A hoist trolley rolls by hand inside an aluminium track, on four of these wheels.
- Datum: the track's middle plane and its running floor.
- The floor is flat from 9.3 to 34.2 mm either side of the middle, and the side wall stands at 35 mm. The roof is 58 mm above the floor.
- Bearing: 6201 (12 × 32 × 10 mm), from 19 to 29 mm off the middle, held on its axle by its inner ring.
- When the load is pulled sideways one row of wheels lifts. It must then roll on the roof before the trolley tilts noticeably.
- Load per wheel: about 600 N in use, 750 N in the test, often parked for hours.
- It should roll quietly and not wear the floor.
- 400 a year.

PA6 runs quietly on aluminium and wears before the track does. Turning from rod gives tread, bearing seat and ring groove in one chucking, so the tread runs true to the bearing.

The diameter is 57 mm, 1 mm less than the height of the chamber. It clears the roof in normal rolling, and a lifted wheel finds the roof after 1 mm.

At 16 mm wide and centred on the bearing, the wheel lies from 16 to 32 mm off the middle. The whole tread stays on the floor, 3 mm clear of the side wall.

The seat is 0.08 mm under the bearing's 32 mm. Polyamide relaxes, so the press alone is not trusted: a 3 mm lip stops the bearing on one side, and a groove for a DIN 472 ring on the other. Flat spots after long parking are to be checked on the first set.

The part in CadQuery (millimetres):

```python
"""Trolley wheel, drawn about its axle: z = 0 is the face 16 mm off the track's middle plane, and z points away from that plane."""

import cadquery as cq

WHEEL_D, WHEEL_W, WHEEL_LIP, WHEEL_TIGHT = 57, 16, 3, 0.08  # 1 mm under the roof, where a side pull sets the lifted row rolling
WHEEL_RING, WHEEL_GROOVE = (27.3, 33.7, 1.2), 1.3  # DIN 472 for a 32 mm bore
WHEEL_BEARING = (12, 32, 10)

seat, lip = WHEEL_BEARING[1] - WHEEL_TIGHT, WHEEL_BEARING[1] - 4
wheel = (
    cq.Workplane("XY")
    .circle(WHEEL_D / 2)
    .extrude(WHEEL_W)
    .edges("%CIRCLE")
    .chamfer(1)
    .faces(">Z")
    .workplane()
    .cboreHole(lip, seat, WHEEL_W - WHEEL_LIP)
    .faces(">Z")
    .edges(cq.selectors.RadiusNthSelector(0))
    .chamfer(0.5)
)
groove = (
    cq.Workplane("XY")
    .workplane(offset=WHEEL_LIP + WHEEL_BEARING[2])
    .circle(WHEEL_RING[1] / 2)
    .extrude(WHEEL_GROOVE)
)

result = wheel.cut(groove)
```
